- An overhead hoist lifts a wafer cassette by this piece; its jaws close under two opposite edges.
- Hoist side: 142 mm square, corners cut by 14 mm. Each edge has a 90° notch in its middle, 6.5 mm deep to the sharp corner, and the rear edge a second one at x 40. A gripper cone centres in a 35 mm hole with a 90° countersink, 50 mm across.
- Jaws need 12 mm of free height and 15 mm of depth under the edges. No screw may show on top.
- Cassette side: a flat beam, 116 mm front to back, with M5 screws coming up on an 80 × 80 mm grid and reaching 10.5 mm above it.
- Height above the beam: up to 45 mm.
- Proof load 390 N, no set. Washed; no water may stand in the centre.
- 300 a year.

I mill flange and neck as one piece from 25 mm 6061-T6 plate. A separate neck would add a joint to the lifting path, and its screws would have to be hidden from the gripper.

The neck is 104 mm square and 16 mm high. That leaves the jaws 16 mm of height and 19 mm of depth, and still puts metal round the M5 threads at ±40 mm. The flange is 7 mm thick. With 195 N at its very edge, the bending stress at the neck is 195 × 19 / (104 × 7² / 6) = 4.4 MPa.

The threads are blind, tapped 12.5 mm and drilled 15 mm deep, so 8 mm of metal stays above them and the top is unbroken. Outline, notches and cone are cut in one set-up, which keeps them true to each other. The outline's corners have a 3 mm radius. A groove 6 mm wide and 1.5 mm deep under the neck drains the centre hole. The piece is anodised, threads masked.

The model, in build123d:

```python
"""Robotic flange. Flange and neck in one piece, screwed on from below."""

from build123d import *

POCKET_X = 52
DRAIN_W = 6
FLANGE_W, FLANGE_T, FLANGE_CORNER, FLANGE_R = 142, 7, 14, 3
FLANGE_NOTCH = 6.5  # depth of the 90 degree notch in the middle of each edge
ORIENTATION_NOTCH_X = 40  # a fifth notch tells the gripper the rear from the front
NECK_W, NECK_H, NECK_R = 2 * POCKET_X, 16, 3
NECK_DRAIN_DEPTH = 1.5  # a groove under the neck drains the bore
CONE_D, CENTRE_D = 50, 35  # centres the hoist's gripper
FLANGE_SCREW_GRID = (80, 80)
TAP_DRILL = {3: 2.5, 4: 3.3, 5: 4.2}
BLIND_THREAD = {3: (7, 8.5), 4: (10, 12.5), 5: (12.5, 15)}  # tapped, drilled
ON_FLOOR = (Align.CENTER, Align.CENTER, Align.MIN)
HANGING = (Align.CENTER, Align.CENTER, Align.MAX)
NOTCH_PLACES = [*PolarLocations(FLANGE_W / 2, 4), Location((ORIENTATION_NOTCH_X, FLANGE_W / 2), 90)]


def corners(grid):
    return [(sx * grid[0] / 2, sy * grid[1] / 2) for sx, sy in ((-1, -1), (1, -1), (1, 1), (-1, 1))]


def stepped_hole(finished_d, finished, drill_d, drilled):
    """The room of a blind hole that is drilled deeper than it is tapped or reamed, from z = 0 down."""
    with BuildPart() as hole:
        Cylinder(finished_d / 2, finished, align=HANGING)
        Cylinder(drill_d / 2, drilled, align=HANGING)
    return hole.part


def blind_thread(size):
    tapped, drilled = BLIND_THREAD[size]
    return stepped_hole(size, tapped, TAP_DRILL[size], drilled)


def flange_blank():
    with BuildSketch() as blank:
        Rectangle(FLANGE_W, FLANGE_W)
        chamfer(blank.vertices(), FLANGE_CORNER)
    return blank.sketch


def flange_outline():
    blank = flange_blank()
    with BuildSketch() as outline:
        add(blank)
        with Locations(NOTCH_PLACES):
            RegularPolygon(FLANGE_NOTCH, 4, mode=Mode.SUBTRACT)
        fillet(outline.vertices(), FLANGE_R)
    return outline.sketch


outline, thread = flange_outline(), blind_thread(5)
with BuildPart() as flange:
    with BuildSketch():
        RectangleRounded(NECK_W, NECK_W, NECK_R)
    extrude(amount=NECK_H)
    with BuildSketch(Plane.XY.offset(NECK_H)):
        add(outline)
    extrude(amount=FLANGE_T)
    with Locations((0, 0, NECK_H + FLANGE_T)):
        CounterSinkHole(CENTRE_D / 2, CONE_D / 2, counter_sink_angle=90)
    Box(DRAIN_W, NECK_W, NECK_DRAIN_DEPTH, align=ON_FLOOR, mode=Mode.SUBTRACT)
    with Locations(Rot(180, 0, 0)), Locations(corners(FLANGE_SCREW_GRID)):
        add(thread, mode=Mode.SUBTRACT)

result = flange.part
```
